At the rear of a heating head, a 16 mm copper tube delivers 304 A at 1 MHz and 1.9 L/min of water at up to 0.6 MPa. This part hands the current to one foot of a capacitor, cools that foot, and leads the water to a hose tail with a 6 mm spigot. From the tube's axis, seen from the front with x to the right, the foot is 30 x 13 mm round an M6 screw at x 7.5, z -14.5, and the tail sits at x -18, z 47.5, both on one plane 9 mm behind the tube's end. The other pole, 285 V apart, fills x -10.5 to 22.5 from z 15.5 to 49; the housing leaves x ±30 and z -27.5 to 66.5; 200 are needed a year.

The capacitor's foot needs a flat, cool face for 304 A, so the block is copper, milled 13 mm thick. It is an L: a pad under the whole foot, and a riser 11 mm wide that climbs past the other pole to the hose. The gap to that pole is 4 mm above the pad and 2.5 mm beside the riser.

The tube sits 4 mm deep in a 16.1 mm socket. Behind it a 13 mm chamber ends 2.5 mm short of the rear face. A 5.5 mm cross drilling leads from the chamber to the riser's bore.

That bore is 76 mm long, 14 times its diameter, so it is drilled from both ends, 38.5 mm each. Three plugs shut the mouths. The M6 thread goes right through and stays 5 mm clear of the tube's socket.

CAD program (FreeCAD, mm):

```python
"""Outlet block. On the tube's rear end, under one foot of the capacitor; its riser leads the water up to the hose tail.
The origin is 19.5 above the tube's axis, in the block's front face, 4 ahead of the tube's end; x runs to the right, y back and z up."""

import FreeCAD as App
import Part
from FreeCAD import Vector
import math

GLAND_UP = 28
BRAZE_PLAY = 0.1
TUBE_Z = 19.5
TUBE_D = 16
TUBE_SOCKET = 4
CHAMBER_D, CHAMBER_DEEP, TUBE_PORT = 13, 10.5, 7.5  # behind a tube's end, and its cross drilling, from the socket's mouth
END_BLOCK_T, END_BLOCK_R = 13, 4.5  # the block's thickness, and the radius of its inner corner
OUTLET_LEFT, OUTLET_LOW, OUTLET_TOP, RISER_X, RISER_RIGHT, RISER_TOP = -24, -41, -8, -18, -13, 35
TANK_CAP_AT = (7.5, -15.5)
TANK_CAP = (30, 50, 27)
TANK_CAP_PITCH = 37
PAD_RIGHT = TANK_CAP_AT[0] + TANK_CAP[0] / 2
CROSS_WATERWAY = 5.5
TAIL_D = 6
X, Y, Z = Vector(1, 0, 0), Vector(0, 1, 0), Vector(0, 0, 1)


def rod(d, length, at, along):
    return Part.makeCylinder(d / 2, length, at, along)


def drilled(d, deep, at, along):
    """A hole of a 118 degree drill."""
    point = Part.makeCone(d / 2, 0, 0.3 * d, at + along * deep, along)
    return rod(d, deep, at, along).fuse(point)


def tube_seat(at, along):
    """A blind socket for a secondary tube, and the water's chamber behind it."""
    return [rod(TUBE_D + BRAZE_PLAY, TUBE_SOCKET, at, along), rod(CHAMBER_D, CHAMBER_DEEP, at, along)]


TANK_CAP_SCREW = Vector(TANK_CAP_AT[0], 0, TANK_CAP_AT[1] - TANK_CAP_PITCH / 2)
TAIL_SOCKET = END_BLOCK_T - TUBE_PORT + 1

# the outline, with the inner corner between pad and riser rounded
corner = [
    Vector(RISER_RIGHT + END_BLOCK_R, 0, OUTLET_TOP),
    Vector(RISER_RIGHT + END_BLOCK_R * (1 - math.sqrt(0.5)), 0, OUTLET_TOP + END_BLOCK_R * (1 - math.sqrt(0.5))),
    Vector(RISER_RIGHT, 0, OUTLET_TOP + END_BLOCK_R),
]
sides = Part.makePolygon([
    corner[2],
    Vector(RISER_RIGHT, 0, RISER_TOP),
    Vector(OUTLET_LEFT, 0, RISER_TOP),
    Vector(OUTLET_LEFT, 0, OUTLET_LOW),
    Vector(PAD_RIGHT, 0, OUTLET_LOW),
    Vector(PAD_RIGHT, 0, OUTLET_TOP),
    corner[0],
])
outline = Part.Wire(sides.Edges + [Part.Arc(*corner).toShape()])
outlet = Part.Face(outline).extrude(Y * END_BLOCK_T)

holes = [rod(6, END_BLOCK_T, TANK_CAP_SCREW, Y)]  # M6
holes += tube_seat(Vector(0, 0, -TUBE_Z), Y)
holes.append(drilled(TAIL_D + BRAZE_PLAY, TAIL_SOCKET, Vector(RISER_X, END_BLOCK_T, GLAND_UP), -Y))
holes.append(rod(CROSS_WATERWAY, -OUTLET_LEFT - 5, Vector(OUTLET_LEFT, TUBE_PORT, -TUBE_Z), X))  # ends in the chamber
holes.append(rod(CROSS_WATERWAY, RISER_TOP - OUTLET_LOW, Vector(RISER_X, TUBE_PORT, OUTLET_LOW), Z))  # the riser
for hole in holes:
    outlet = outlet.cut(hole)

result = outlet.removeSplitter()
Part.show(result)
```
